A palletizing robot keeps its load level through a linkage, and this rod joins a fixed pin on the turntable to a pin on the elbow's crank, exactly 1,200 mm away. Each end turns on a 40 mm journal with two opposed tapered roller bearings of 40 x 68 x 19 mm and seals of 50 x 68 x 8 mm; the lower end stands in a fork 80 mm wide, and the upper pin ends 35 mm past the rod's middle and needs a cover. The pull at rest is about 3 kN, and at full forward lean a boss of 51 mm radius on the arm comes within 95 mm of the line between the pins, 521 mm from the lower one; 300 rods a year are needed, for dusty halls.

A straight rod with a half-height of 36 mm would pass the arm's boss with 95 - 51 - 36 = 8 mm to spare, too little between rough castings. I bow the rod away from the arm, which opens the gap to over 100 mm. The price is bending: 3 kN on a 132 mm offset is about 400 N m, and the 48 mm wide section takes it at under 10 MPa.

Sand casting in ductile iron gives the curve, the eyes and the hollowed panels in one piece. The panels lie on both faces and leave a web between two flanges.

Each eye is 102 mm across and 70 mm wide, so it has 5 mm a side in the fork. A 12 mm rib between the two bearing seats takes their thrust. Both eyes are faced and bored from both sides. The upper one has four M5 threads for its cap.

CAD program (CadQuery, mm):

```python
"""Rear rod."""

import math
import cadquery as cq

LOWER_LENGTH = 1200
DRAFT, LEAD_IN = 1.5, 0.8
PITCH = {5: 0.8}
ROD_BEARING = (40, 68, 19)
EYE_R, EYE_HALF, EYE_RIB, CAP_CIRCLE = 51, 35, 6, 84  # rod eyes
HOUSING_FIT = 0.03  # P7: off the seat of a bearing's outer ring
REAR_ROD_SIDE = [(0, -46, 12), (600, -215, 800), (LOWER_LENGTH, -46, 12), (LOWER_LENGTH, 36, 12), (600, -122, 1200), (0, 36, 12)]
REAR_ROD_PANEL = [(160, -77, 10), (440, -156, 600), (552, -171, 10), (552, -90, 10), (400, -80, 900), (175, -24, 10)]
ROD_HALF = 24

SLOPE = math.tan(math.radians(DRAFT))


def outline(corners, z, grow=0.0):
    """A wire at height z through corners (x, y, radius), anticlockwise, grown all round."""
    spots = [cq.Vector(x, y) for x, y, _ in corners]
    normals = []
    for spot, following in zip(spots, spots[1:] + spots[:1]):
        step = (following - spot).normalized()
        normals.append(cq.Vector(step.y, -step.x))
    arcs = []
    for k, (_, _, r) in enumerate(corners):
        before, after = normals[k - 1], normals[k]
        radius = math.copysign(r, before.cross(after).z)
        centre = spots[k] - (before + after) * (radius / (1 + before.dot(after)))
        directions = (before, (before + after).normalized(), after)
        arcs.append([(centre + d * (radius + grow)).toTuple()[:2] for d in directions])
    wire = cq.Workplane("XY", origin=(0, 0, z)).moveTo(*arcs[0][0])
    for k, (start, middle, end) in enumerate(arcs):
        if k:
            wire = wire.lineTo(*start)
        wire = wire.threePointArc(middle, end)
    return wire.close().val()


def slab(corners, low, high, parting):
    """An outline cast from low to high: widest at the parting, drafted from it."""
    wires = [outline(corners, z, -abs(z - parting) * SLOPE) for z in sorted({low, parting, high})]
    return cq.Workplane(obj=cq.Solid.makeLoft(wires, True))


def turned(section, x=0):
    """A body of revolution about a vertical axis at x from its half section (r, z)."""
    return cq.Workplane("YZ", origin=(x, 0, 0)).polyline(section).close().revolve(360, (0, 0), (0, 1))


def eye(x):
    """A round boss through the parting at z = 0, drafted both ways."""
    end_r = EYE_R - EYE_HALF * SLOPE
    return turned([(0, -EYE_HALF), (end_r, -EYE_HALF), (EYE_R, 0), (end_r, EYE_HALF), (0, EYE_HALF)], x)


def eye_bore(x):
    """Two bearing seats with a rib between them."""
    seat_r, rib_r = (ROD_BEARING[1] - HOUSING_FIT) / 2, 60 / 2
    return turned(
        [
            (0, -EYE_HALF),
            (seat_r + LEAD_IN, -EYE_HALF),
            (seat_r, -EYE_HALF + LEAD_IN),
            (seat_r, -EYE_RIB),
            (rib_r, -EYE_RIB),
            (rib_r, EYE_RIB),
            (seat_r, EYE_RIB),
            (seat_r, EYE_HALF - LEAD_IN),
            (seat_r + LEAD_IN, EYE_HALF),
            (0, EYE_HALF),
        ],
        x,
    )


def cap_screws(x, d, depth):
    """Threads on the side of the cap: the major diameter, the tap drill and its point."""
    r, drill_r = d / 2, (d - PITCH[d]) / 2
    drill_depth = depth + 3 * PITCH[d]
    point = drill_depth + drill_r * math.tan(math.radians(20))
    hole = turned([(0, -1), (r, -1), (r, depth), (drill_r, depth), (drill_r, drill_depth), (0, point)]).val()
    return (
        cq.Workplane("XY", origin=(x, 0, -EYE_HALF))
        .polarArray(CAP_CIRCLE / 2, 45, 360, 4)
        .eachpoint(lambda loc: hole.moved(loc), useLocalCoordinates=True)
    )


# casting
rod = slab(REAR_ROD_SIDE, -ROD_HALF, ROD_HALF, 0).faces("<Z or >Z").edges().fillet(7)
for panel in (REAR_ROD_PANEL, [(LOWER_LENGTH - x, y, r) for x, y, r in REAR_ROD_PANEL[::-1]]):
    rod = rod.cut(slab(panel, ROD_HALF - 5, ROD_HALF + 1, ROD_HALF + 1).faces("<Z").edges().fillet(4))
    rod = rod.cut(slab(panel, -ROD_HALF - 1, -2, -ROD_HALF - 1).faces(">Z").edges().fillet(6))
for x in (0, LOWER_LENGTH):
    rod = rod.union(eye(x))

# machining
for x in (0, LOWER_LENGTH):
    rod = rod.cut(eye_bore(x))
rod = rod.cut(cap_screws(LOWER_LENGTH, 5, 11))

result = rod
```
